Design one half of a clamp that ties a cross tube to a drone's landing leg.

- Datum: where the two tubes' centre lines meet. z runs up the leg; x points to the cross tube's side.
- Leg: 30 mm tube along z, unbroken.
- Cross tube: 22 mm, rising 11° from x. It ends 19 mm short of the datum.
- The other half lies on the -y side of the plane of both centre lines. It has bosses for 4.2 mm tapping screws at (x, z) = (29, 25), (36, -12.5) and (-24, 0).
- Load: a landing at three times the weight puts about 556 N on a leg; its lean turns this into 120 N along the cross tube.
- Neither tube may be drilled.
- Mud, rain, crop chemicals. 4,000 a year.

With no holes allowed in the tubes, the joint has to hold by grip, so this half is a shell round both tubes with a flange between. It's a PA6-GF30 moulding that pulls straight off the mould, since neither bed goes past half a circle.

The shell is 3.2 mm thick. It holds the leg over 68 mm and the cross tube over about 40 mm, which keeps the tee from rocking. The flange is 4 mm thick and fills the corners between the tubes, where two of the screws sit; the third is on the leg's far side.

The joint face stops 0.3 mm short of the centre plane. With the same gap on the other half, the screws squeeze the tubes before the flanges touch. The holes here are 4.6 mm, clear of the 4.2 mm screws, so the threads pull only in the other half. Grip against 120 N should be tested with wet tubes.

CAD program (CadQuery, mm):

```python
"""Tee clamp A. Half of the clamp: the leg along z, the cross tube toward x."""

from math import sqrt
import cadquery as cq

LONG_DRAFT = 0.6
ROOT_X, REAR_Y, REAR_Z = 293, 180, 484
HINGE_TILT = 7
BASE_HALF = 32.5
LEG_X = -28
LEG_SCREW_Y = -35
LEG_OFFSET = 27
SKID_D = 30
LEG_STRAIGHT = (72, 70)
SKID_CORNERS = [(-423, 250, 160), (-331, 272, 21), (-219, 272, 21), (-114, 252, 143), (180, 240, 143), (277, 248, 21), (462, 248, 21)]
CROSS_TUBE_D = 22
TEE_SCREWS = [(29, 25), (36, -12.5), (-24, 0)]
TEE_PLATE = 4.3
TEE_BOSS = 12

REAR = cq.Location((ROOT_X, 0, REAR_Z), (0, -HINGE_TILT, 0))
LEG_TOP = -7

rear = REAR * cq.Location((LEG_X, REAR_Y + LEG_SCREW_Y + LEG_OFFSET, -BASE_HALF))
heel = cq.Vector(*SKID_CORNERS[-1])
top = cq.Vector((rear * cq.Location((0, 0, LEG_TOP - LEG_STRAIGHT[1]))).toTuple()[0])
along = (top - heel).normalized()

across = cq.Vector(sqrt(1 - along.y**2), 0, -along.y)
branch = cq.Plane(origin=(0, 0, 0), xDir=(0, 1, 0), normal=across.toTuple())

plate = (
    cq.Workplane("XZ")
    .polyline([(0, 36), (34, 32), (54, 54 * across.z), (43, -19), (0, -36), (-16, -12), (-30, -7), (-30, 7), (-16, 12)])
    .close()
    .extrude(TEE_PLATE, both=True)
    .edges("|Y").edges("<X").fillet(4)
    .edges("|Y").edges(">>X[-2] or >>X[-3]").fillet(6)
)

half = cq.Workplane("ZX", origin=(0, 0.3, 0)).center(0, 10).rect(68, 100).extrude(25, taper=2)

screws = (
    cq.Workplane("ZX", origin=(0, 0.3, 0))
    .pushPoints([(z, x) for x, z in TEE_SCREWS])
    .circle(4.6 / 2)
    .extrude(TEE_BOSS, taper=LONG_DRAFT)
)

tee = (
    cq.Workplane("XY")
    .circle(SKID_D / 2 + 3.2)
    .extrude(40, both=True)
    .union(cq.Workplane(branch).circle((CROSS_TUBE_D + 6.4) / 2).extrude(70))
    .union(plate)
    .intersect(half)
    .cut(cq.Workplane("XY").circle(SKID_D / 2).extrude(40, both=True))
    .cut(cq.Workplane(branch).circle(CROSS_TUBE_D / 2).extrude(70))
    .cut(screws)
)

result = tee
```
